A truck's 212 kg battery stands in a bay and is lowered in from above. This part locates one end of it, at its foot or at its top.

- Datum: the battery's middle, x across its 212 mm width, y along its 624 mm length.
- The bay's end wall stands at y = 392. A steel bulkhead stands at x = 124 on one side, and on the other side another wall at 129.
- The same part must fit both ends and both heights.
- At the top it lies flush with the battery. A flat keeper, 6 mm thick, is fixed to it at x = ±40, y = 342 and holds the battery down.
- The battery must drop in freely by crane.
- Load: 1 g sideways, shared by four, so about 520 N each.
- 480 a year.

The part has to guide the battery on three sides and give the keeper something to hold. A flat plate does both, so it is laser-cut from 10 mm S235 and welded to end wall and bulkhead.

It is a U. Its inner edges stand 3 mm off the battery, which lets it drop in on a crane. Two arms, 25 mm long, run along the battery's sides. Each is 15 mm wide, from 109 to 124, where one of them meets the bulkhead. With 520 N at its tip the free arm sees 520 x 25 / 375 = 35 MPa.

The keeper's two M10 threads go through the plate, which gives them 10 mm, one diameter. The outline is symmetrical about y, so one piece fits either end. The lower ones carry the threads too, unused, and that saves a second part.

CAD program (build123d, mm):

```python
"""Battery stay. Welded to end wall and bulkhead, round one end of the battery; about the battery's middle in x and y, with the plate's top at z = 0."""

from build123d import *

DOWN = (Align.CENTER, Align.CENTER, Align.MAX)
NEAR, FAR = SIDES = (-1, 1)
BODY_HALF = 400
SIDE_T = 8
INSIDE_HALF = BODY_HALF - SIDE_T
BULKHEAD_X = -462
BULKHEAD_T = 20
BATTERY_X, BATTERY = -318, (212, 624, 627)  # DIN 43535 B
STAY_T = 10
STAY_PLAY = 3
KEEPER_SCREWS = [Pos(k * 40, BATTERY[1] / 2 + 30) for k in SIDES]  # from the battery's middle, on the far side


def profile(points, plane=Plane.XY):
    """A closed sketch through corners (u, v) or (u, v, radius)."""
    if sum(a[0] * b[1] - b[0] * a[1] for a, b in zip(points, [*points[1:], points[0]])) < 0:
        points = points[::-1]
    face = Face(Wire.make_polygon([p[:2] for p in points]))
    for u, v, radius in (p for p in points if len(p) == 3):
        face = face.fillet_2d(radius, [face.vertices().sort_by_distance((u, v, 0))[0]])
    return plane * face


def mirrored(half, about="v"):
    """A symmetric outline from one half: v, or u, changes its sign."""
    other = [(p[0], -p[1], *p[2:]) if about == "v" else (-p[0], p[1], *p[2:]) for p in half[::-1]]
    return half + [p for p in other if p not in half]


def holes(seats, d, depth, start=0):
    """Plain holes from start to depth below each seat."""
    with Locations(*[seat * Pos(0, 0, -start) for seat in seats]):
        Cylinder(d / 2, depth - start, align=DOWN, mode=Mode.SUBTRACT)


half, x, y = BATTERY_X - BULKHEAD_X - BULKHEAD_T, BATTERY[0] / 2 + STAY_PLAY, BATTERY[1] / 2 + STAY_PLAY
with BuildPart() as stay:
    extrude(profile(mirrored([(x, y, 4), (x, y - 25, 4), (half, y - 25), (half, INSIDE_HALF)], "u")), -STAY_T)
    holes(KEEPER_SCREWS, 10, STAY_T)

result = stay.part
```
